One carrier, 2,000 a year, for everything behind a robot's touchscreen; it slides into the head from the front as a drawer.

Datum: centre of a plane parallel to the screen, leaning back 25.5 degrees. The bezel's four screw bosses end on it at ±155 across, ±45 up. Behind it go a computer (holes 116 x 56, centred -55, 10) and a circuit board (80 x 60, centred 72, 10, held 8 mm off), plus a 20 mm cable way.

A steel bridge below meets that plane 97.5 mm under the datum, at 54.5 degrees. M4 screws rise through it at ±100, 43.5 and 103.5 back; other screw heads, 8.5 across, stand at ±138, 89.5 and 115.5 back. Two level M4 screws from the rear pull on a plumb face at ±60, 87 up, 4.6 ahead. Speakers (37 mm cut-out, M3 at 33 mm square, set plumb) face outward at ±181, 74 up, 63 behind. Stay within ±188. Fingers press up to 60 N.

All these faces lie at different angles, yet must keep their places to each other. One sheet of 2 mm mild steel, laser cut, bent and zinc plated, gives them all without a joint.

The upright takes the bezel's bosses, the computer and the board. It is bent 125.5 degrees into a floor that lies on the bridge. The floor is only ±128 mm wide, so it passes inside the neighbouring screw heads, which begin at ±133.8 mm. Above them the upright widens to carry two ears, bent back to ±181 mm for the speakers.

At the top, a tab is bent 25.5 degrees to stand plumb, so that the level screws from the rear pull square on it. With the floor screwed down and the top held too, a finger's push isn't left to the floor bend alone.

Fixings are pressed into the sheet: nuts for floor, tab, computer and speakers, standoffs for the board. Nobody has to hold a loose nut inside the head. The floor also has a 150 x 44 mm window.

CAD program (build123d, mm):

```python
"""Head frame. A drawer: floor, an upright that takes the bezel and the boards, two ears for the speakers, and a tab for the shell's screws.

It is drawn where it stands in the robot: z is plumb, the front is toward -y, +x is the robot's left, and the origin lies on the floor between the drive wheels. The brief's datum is UPRIGHT's origin, at (0, 71.7, 1163.2)."""

import math
from build123d import *

SIDES = (1, -1)
WALL = 3  # of all covers
SHEET = 2  # of all small brackets
FACE_AT = (0, 50, 1173.5)
FACE_TILT = 25.5
BEZEL = (398, 213, 20, 57)  # width, height, depth, corner
BEZEL_SCREWS = [(155, 45), (155, -45)]  # on the face, from behind
FACE_SCREW = (60, 1243.5)  # x, z; level, from the rear, they draw the head frame's top to the head's shell, and so close the bezel's seam
HEAD_FLOOR_TILT = 10
FRAME_SCREWS = [(100, 52), (100, 112)]  # x, y on HEAD_FLOOR, from below; y counts from 8.5 ahead of the line where bridge and upright's plane meet
BRIDGE = (144, 40, 134, 150, 44)  # half width, front and rear edge, window's width and depth
GRILLE = (160, 1203, 1.8, 3.5, 11, 9)  # y, z, hole, pitch, columns, rows
FRAME_DEPTH = 24  # of the head frame's upright behind the face
FRAME_FLOOR = (128, 124)  # half width, rear edge
FRAME_EAR_X = 181
FRAME_TOP = 72
FRAME_TAB = (140, 8)  # bent plumb at the upright's top: width, edge over its screws
FRAME_EAR = (20, 64, 22.5)  # from, to along the upright; half width round the speaker
TABLET_AT, HEAD_BOARD_AT, DISPLAY_LEAD = (-55, 10), (72, 10), (-8, -58)  # on the upright's back
GROMMET = (20, 17, 24, 1.6, 0.4)  # hole, bore, flange, its thickness, barb
TABLET = (104, 76, 22, 116, 56)
HEAD_BOARD = (90, 70, 80, 60)
STANDOFF_D = 4.2  # M3, self-clinching
CLINCH = {3: (6.3, 1.5, 4.2), 4: (7.9, 2, 5.4), 5: (8.7, 2, 6.4)}  # self-clinching nuts: body, its height, shank
SPEAKER_CUT = 37  # cut-out
SPEAKER_PITCH = 33  # between the screw holes, both ways


def slope(degrees):
    return math.tan(math.radians(degrees))


def sin(degrees):
    return math.sin(math.radians(degrees))


def cos(degrees):
    return math.cos(math.radians(degrees))


def both(places):
    """Places on the left, then the same on the right."""
    return [(side * x, *rest) for side in SIDES for x, *rest in places]


def whole(half):
    """A symmetric outline from its left half."""
    return [*half, *((-x, y, r) for x, y, r in reversed(half))]


def grid(across, along, at=(0, 0)):
    return sorted({(at[0] + u * across / 2, at[1] + v * along / 2) for u in SIDES for v in SIDES})


def oblong(width, height, radius=0, at=(0, 0)):
    return [(at[0] + u * width / 2, at[1] + v * height / 2, radius) for u, v in ((-1, -1), (1, -1), (1, 1), (-1, 1))]


def contour(corners, inset=0.0, on=Plane.XY):
    """A closed outline through (u, v, radius) corners, drawn in by inset, on a plane."""
    points = [Vector(u, v) for u, v, _ in corners]
    hand = math.copysign(1, sum(a.cross(b).Z for a, b in zip(points, points[1:] + points[:1])))
    runs = []
    for k, (here, (_, _, radius)) in enumerate(zip(points, corners)):
        come, go = (here - points[k - 1]).normalized(), (points[(k + 1) % len(points)] - here).normalized()
        turn = math.atan2(come.cross(go).Z, come.dot(go))
        here = here + Vector(-(come + go).Y, (come + go).X) * (hand * inset / (1 + math.cos(turn)))
        if radius:
            radius = max(radius - inset * hand * math.copysign(1, turn), 0.4)
            reach = radius * abs(math.tan(turn / 2))
            runs.append([here - come * reach, here + (go - come).normalized() * (radius / math.cos(turn / 2) - radius), here + go * reach])
        else:
            runs.append([here])
    runs, edges = [[on.from_local_coords(p) for p in run] for run in runs], []
    for run, after in zip(runs, runs[1:] + runs[:1]):
        edges += [Edge.make_three_point_arc(*run)] if len(run) == 3 else []
        edges.append(Edge.make_line(run[-1], after[0]))
    return Wire(edges)


def profile(corners, inset=0.0, mode=Mode.ADD):
    """Draws an outline in the open sketch."""
    add(Face(contour(corners, inset)), mode=mode)


def holes(places, d):
    """Cuts round holes in the open sketch."""
    with Locations(*[tuple(place) for place in places]):
        Circle(d / 2, mode=Mode.SUBTRACT)


def fold(on, width, thickness, angle=90, radius=None):
    """The bend that leaves a sheet at the x axis of a plane on its underside, and the plane on which the flange goes on along y."""
    radius = radius or thickness
    pivot = Axis(on.from_local_coords((0, 0, radius + thickness if angle > 0 else -radius)), on.x_dir * math.copysign(1, angle))
    section = Face(contour(oblong(width, thickness, 0, (0, thickness / 2)), on=Plane(on.origin, on.x_dir, -on.y_dir)))
    origin = pivot.position + (on.origin - pivot.position).rotate(Axis((0, 0, 0), pivot.direction), abs(angle))
    return Solid.revolve(section, abs(angle), pivot), Plane(origin, on.x_dir, on.z_dir.rotate(Axis((0, 0, 0), on.x_dir), angle))


X = Vector(1, 0, 0)
FACE = Plane(origin=FACE_AT, x_dir=X, z_dir=(0, -cos(FACE_TILT), sin(FACE_TILT)))
HEAD_FLOOR = Plane(origin=FACE.from_local_coords((0, -BEZEL[1] / 2, -BEZEL[2])), x_dir=X, z_dir=(0, -slope(HEAD_FLOOR_TILT), 1))
UPRIGHT = FACE.offset(-FRAME_DEPTH)
FRAME_PLANE = HEAD_FLOOR.offset(WALL + SHEET)
TABLET_HOLES = grid(*TABLET[3:], TABLET_AT)
HEAD_BOARD_HOLES = grid(*HEAD_BOARD[2:], HEAD_BOARD_AT)


def flange(width, height, radius):
    return [(-width / 2, 0, 0), (width / 2, 0, 0), (width / 2, height, radius), (-width / 2, height, radius)]


lean = 90 - FACE_TILT - HEAD_FLOOR_TILT  # between floor and upright
corner = -UPRIGHT.to_local_coords(FRAME_PLANE.origin).Z / HEAD_FLOOR.y_dir.dot(FACE.z_dir)
start = corner + 2 * SHEET / slope(lean / 2)
half, rear = FRAME_FLOOR
bend, upright = fold(Plane(origin=FRAME_PLANE.from_local_coords((0, start)), x_dir=-X, z_dir=FRAME_PLANE.z_dir), 2 * half, SHEET, 180 - lean)
foot = UPRIGHT.to_local_coords(upright.origin).Y
(low, high, reach), side = FRAME_EAR, FRAME_EAR_X - 2 * SHEET
ear_bend, ear = fold(Plane(origin=UPRIGHT.from_local_coords((side, (low + high) / 2)), x_dir=FACE.y_dir, z_dir=-FACE.z_dir), high - low, SHEET)
tab_bend, tab = fold(Plane(origin=UPRIGHT.from_local_coords((0, FRAME_TOP, -SHEET)), x_dir=X, z_dir=FACE.z_dir), FRAME_TAB[0], SHEET, FACE_TILT)
rise = FACE_SCREW[1] - tab.origin.Z
speaker = ear.to_local_coords(Vector(FRAME_EAR_X, *GRILLE[:2]))
bolts = [ear.to_local_coords(Vector(FRAME_EAR_X, y, z)) for y, z in grid(SPEAKER_PITCH, SPEAKER_PITCH, GRILLE[:2])]
corners = [ear.to_local_coords(Vector(FRAME_EAR_X, GRILLE[0] + u * reach, GRILLE[1] + v * reach)) for u, v in ((-1, 1), (1, 1), (1, -1))]
with BuildPart() as frame:
    with BuildSketch(ear):
        profile([((low - high) / 2, 0, 0), ((high - low) / 2, 0, 0), *((at.X, at.Y, 6) for at in corners)])
        holes([(speaker.X, speaker.Y)], SPEAKER_CUT)
        holes([(at.X, at.Y) for at in bolts], CLINCH[3][2])
    extrude(amount=SHEET)
    add(ear_bend)
    mirror(about=Plane.YZ)
    with BuildSketch(UPRIGHT):
        profile(whole([(half, foot, 0), (half, foot + 8, 6), (side, foot + 36, 10), (side, FRAME_TOP, 6)]))
        holes(both(BEZEL_SCREWS), 4.8)
        holes(TABLET_HOLES, CLINCH[4][2])
        holes(HEAD_BOARD_HOLES, STANDOFF_D)
        holes([DISPLAY_LEAD], GROMMET[0])
    extrude(amount=-SHEET)
    add([bend, tab_bend])
    with BuildSketch(tab):
        profile(flange(FRAME_TAB[0], rise + FRAME_TAB[1], 5))
        holes(both([(FACE_SCREW[0], rise)]), CLINCH[4][2])
    extrude(amount=SHEET)
    with BuildSketch(FRAME_PLANE):
        profile(whole([(half, start, 0), (half, rear, 10)]))
        with Locations((0, sum(BRIDGE[1:3]) / 2)):
            RectangleRounded(*BRIDGE[3:], 10, mode=Mode.SUBTRACT)
        holes(both(FRAME_SCREWS), CLINCH[4][2])
    extrude(amount=SHEET)

result = frame.part
```
